A rocker's roller pushes a tool changer's arm shaft out and back by a round groove on the shaft. Two of these parts, set face to face, form that groove.
- Shaft: seat 39.99 mm; the pair is clamped over 34 mm between a 50 mm shoulder and a 58 mm lock nut.
- Roller: 22 mm across, 12 mm wide, its axis square to the shaft. It spans 24 to 36 mm from the shaft's centre plane and wanders up to 20 mm to either side during the stroke.
- Play between roller and groove: a few hundredths of a millimetre.
- Load: 700 N plus spline friction, about 1.3 kN in all (estimate), either way.
- The shaft turns while the roller pushes.
- Room: it passes through an 85 mm bore.
- Oil splash, one million changes.
- 600 a year, two per unit.

Each piece is half a groove: a neck and one flange. Made this way, the flange's running face is open to the grinding wheel, and both halves are the same part.

The 47 mm neck is 11.015 mm long. Two of them give a groove of 22.03 mm, 0.03 mm wider than the roller. The neck's radius of 23.5 mm stays 0.5 mm clear of the roller's end. A flange of nearly 6 mm brings each half to 17 mm, half the clamped length.

The flange is 82 mm across because the roller wanders. At 20 mm to the side, its flat face still meets about 11 of the roller's 12 mm. It passes the 85 mm bore with 1.5 mm all round.

The shaft turns under load, so the whole face is a track. It is 16MnCr5, turned, case-hardened and ground.

The part in OpenSCAD (millimetres):

```openscad
// Shift ring.

$fn = 180;

EDGE = 0.5;
TIP_D = 22;
RING_W = 34;
RING_GAP = TIP_D + 0.03;

// Turned pieces are lists of steps [diameter, length], from z = 0 up.
SHIFT_RING = [[47, RING_GAP / 2], [82, (RING_W - RING_GAP) / 2]];
SHIFT_RING_BORE = [40, RING_W / 2];

// Half section of the ring, its outside edges chamfered.
module outline(edge = EDGE) {
    hub_r = SHIFT_RING[0][0] / 2;
    rim_r = SHIFT_RING[1][0] / 2;
    bore_r = SHIFT_RING_BORE[0] / 2;
    step_z = SHIFT_RING[0][1];
    top_z = SHIFT_RING_BORE[1];

    polygon([
        // hub
        [hub_r - edge, 0],
        [hub_r, edge],
        [hub_r, step_z],
        // rim
        [rim_r - edge, step_z],
        [rim_r, step_z + edge],
        [rim_r, top_z - edge],
        [rim_r - edge, top_z],
        // bore
        [bore_r + edge, top_z],
        [bore_r, top_z - edge],
        [bore_r, edge],
        [bore_r + edge, 0]
    ]);
}

module ring() {
    rotate_extrude() outline();
}

ring();
```
